Each bucket of a swing-out centrifuge rotor hangs between two steel cheeks, on one pin in each. Please design that pin.

The cheek is 21 mm thick, with a reamed 16 mm seat right through it, and the pin goes in from the bucket's side. The bucket's flat face runs 0.3 mm from the cheek. A groove in that face, 8.1 mm deep with a 1 mm radius round its floor, rides on your pin and will be cut to suit your diameter. The bucket is aluminium; keep the average pressure on it under 110 MPa.

At 4,700 rpm every pin carries 16 kN square to its axis. The bucket turns 90 degrees on it at each start and stop, on a film of grease. The rotor is autoclaved at 121 °C. Nothing may work loose in 50,000 runs. We need 6,400 a year.

Pressure on the aluminium sets the head. Once the groove's radius and the pin's 0.8 mm chamfer are taken off, 7.1 mm of length bears. At 24 mm diameter that gives 16,000 / (24 x 7.1) = 94 MPa. The head is 8.2 mm long and stops 0.2 mm short of the groove's floor.

The shank measures 16.03 mm, a press fit in the 16 mm seat, and the head's shoulder stops against the cheek. Such a fit needs grinding, so a relief 2.5 mm wide under the head lets the wheel run out. Its neck is 14.4 mm across and is the weakest section: 16,000 N x 4.7 mm / 293 mm³ = 257 MPa.

Stainless 17-4PH, aged to H1025, yields at about 1,000 MPa and stands the autoclave. Radii of 0.8 mm soften the relief, but the local peak there is higher and wants a spin test. Shank, relief and head are turned in one chucking, so they run true. A slight taper starts the pin in its seat.

The model, in FreeCAD:

```python
"""Pivot pin."""

import math

import FreeCAD as App
import Part
from FreeCAD import Vector

FORK = 53
HORN_BACK = 74
PIN_D, PIN_HEAD, PIN_SHANK, PIN_TIGHT, PIN_L = 24, 8.2, 16, 0.03, HORN_BACK - FORK  # each carries 16 kN at 4700 rpm with 1100 g a place
PIN_ROOT, PIN_RELIEF = 0.8, 2.5  # radius and width of the relief under the head, where the wheel runs out


def arc(x, z, radius, start, end):
    """An arc in the XZ plane about (x, z), between two angles in radians."""
    points = [Vector(x + radius * math.cos(a), 0, z + radius * math.sin(a))
              for a in (start, (start + end) / 2, end)]
    return Part.Arc(*points).toShape()


# The relief: a round into the head, a short neck and a round into the slope up to the shank
neck_r = PIN_SHANK / 2 - PIN_ROOT
shank_r = (PIN_SHANK + PIN_TIGHT) / 2
slope = math.atan2(shank_r - neck_r, PIN_RELIEF - 1.1)  # from the pin's axis
neck_top = 1.1 - PIN_ROOT * math.tan(slope / 2)
lower_round = arc(neck_r + PIN_ROOT, PIN_ROOT, PIN_ROOT, 1.5 * math.pi, math.pi)
upper_round = arc(neck_r + PIN_ROOT, neck_top, PIN_ROOT, math.pi, math.pi - slope)
slope_start = Vector(neck_r + PIN_ROOT - PIN_ROOT * math.cos(slope), 0, neck_top + PIN_ROOT * math.sin(slope))

head = Part.makePolygon([
    Vector(0, 0, PIN_L),
    Vector(0, 0, -PIN_HEAD),
    Vector(PIN_D / 2 - 0.8, 0, -PIN_HEAD),
    Vector(PIN_D / 2, 0, 0.8 - PIN_HEAD),
    Vector(PIN_D / 2, 0, 0),
    Vector(neck_r + PIN_ROOT, 0, 0),
])
neck = Part.makePolygon([Vector(neck_r, 0, PIN_ROOT), Vector(neck_r, 0, neck_top)])
shank = Part.makePolygon([
    slope_start,
    Vector(shank_r, 0, PIN_RELIEF),
    Vector(shank_r, 0, PIN_L - 1),
    Vector(PIN_SHANK / 2 - 0.25, 0, PIN_L),
    Vector(0, 0, PIN_L),
])

profile = Part.Wire(head.Edges + [lower_round] + neck.Edges + [upper_round] + shank.Edges)
body = Part.Face(profile).revolve(Vector(0, 0, 0), Vector(0, 0, 1), 360)

result = Part.makeSolid(body)
Part.show(result)
```
